Six pegs are hammered through this board of a toddler's pounding bench, from either side. Positions are from the board's centre, x along and y across.

- End panels: inner faces at x = ±92.5 mm, each with a groove 14.2 mm high and 6.5 mm deep, open at both ends. Both are 82 mm wide; the board sits flush.
- Screws: two 3.5 mm wood screws enter each end by 22 mm, at y = ±25 mm and mid thickness.
- Pegs: 20 mm painted beech, at x = −46, 0 and 46 mm, y = ±21 mm. They may swell by 1.7% and must slide freely.
- Rubber rings: one round each peg at mid thickness, 33 mm across and 4 mm thick, about 33.8 mm across when stretched. They must stay captive, free to stretch, under 50 N from the peg and under the 90 N pull test of EN 71-1 all round their bore, either way.
- Load: 250 N from a foot at the middle, and missed mallet blows.
- Number: 20,000 a year.

The load bends the board between its panels, so I use beech with the grain lengthwise. It is planed strip, cut to 185 + 2 × 6.5 = 198 mm. A thickness of 14 mm leaves 0.2 mm for glue in the grooves, and a 0.8 mm chamfer leads each end in.

The holes are 20.8 mm: swelling takes 0.34 mm of the clearance, paint and play the rest. Both mouths flare to 22 mm to lead the pegs in.

Each ring gets an undercut groove, 34.5 mm across and 4.5 mm wide, which traps its rim but lets it stretch. A T-slot cutter makes it through the hole. The 2.75 mm of wood between groove and long edge needs trials with missed blows.

Through the middle holes, 250 N gives about 9 MPa, far below beech's strength. Pilot holes of 2.5 mm, 23 mm deep, keep the screws from splitting the ends. The long edges are rounded to 1 mm for small hands.

CAD program (FreeCAD, mm):

```python
"""Plank. Grain along x; each hole is flared at both mouths and has a ring groove halfway through."""

import math

import FreeCAD as App
import Part
from FreeCAD import Vector

DEPTH = 82
SPAN = 185  # between the end panels
HOUSING_DEEP = 6.5
PLANK_T = 14
PLANK_L = SPAN + 2 * HOUSING_DEEP
PLANK_EDGE_R = 1
PLANK_LEAD = 0.8  # chamfer that leads each end into its housing
MOUTH_D = 22  # of a peg hole, on both faces
MOUTH_ANGLE = 60  # of the cone that leads the peg in and keeps its paint off the rim
HOLE_D = 20.8  # guides the peg, with room for paint and swelling
PITCH_X, PITCH_Y = 46, 42
HOLES = [(column * PITCH_X, row * PITCH_Y / 2) for row in (1, -1) for column in (-1, 0, 1)]
SCREW_PITCH = 50
SCREW_Y = (-SCREW_PITCH / 2, SCREW_PITCH / 2)
PILOT_D, PILOT_DEEP = 2.5, 23
RING_D = 33  # too large for the 31.7 bore of the EN 71-1 small parts cylinder
RING_T = 4
GROOVE_D = RING_D + 1.5
GROOVE_W = RING_T + 0.5


def centred_box(length, width, height):
    return Part.makeBox(length, width, height, Vector(-length / 2, -width / 2, -height / 2))


def edges_along(shape, axis):
    return [e for e in shape.Edges if abs(e.tangentAt(e.FirstParameter).dot(axis)) > 0.99]


side = centred_box(PLANK_L, 2 * DEPTH, PLANK_T)
side = side.makeChamfer(PLANK_LEAD, edges_along(side, Vector(0, 1, 0)))
grooves = [
    Part.makeCylinder(GROOVE_D / 2, GROOVE_W, Vector(x, y, -GROOVE_W / 2)) for x, y in HOLES
]
holes = [Part.makeCylinder(HOLE_D / 2, PLANK_T, Vector(x, y, -PLANK_T / 2)) for x, y in HOLES]

plank = centred_box(PLANK_L, DEPTH, PLANK_T)
plank = plank.makeFillet(PLANK_EDGE_R, edges_along(plank, Vector(1, 0, 0)))
plank = plank.common(side).cut(grooves).cut(holes)

mouth_h = MOUTH_D / 2 / math.tan(math.radians(MOUTH_ANGLE / 2))  # down to the tip of the cone
for face in (1, -1):
    mouths = [
        Part.makeCone(
            MOUTH_D / 2, 0, mouth_h, Vector(x, y, face * PLANK_T / 2), Vector(0, 0, -face)
        )
        for x, y in HOLES
    ]
    plank = plank.cut(mouths)
for end in (-1, 1):
    pilots = [
        Part.makeCylinder(
            PILOT_D / 2, PILOT_DEEP, Vector(end * PLANK_L / 2, y, 0), Vector(-end, 0, 0)
        )
        for y in SCREW_Y
    ]
    plank = plank.cut(pilots)

result = plank.removeSplitter()
Part.show(result)
```
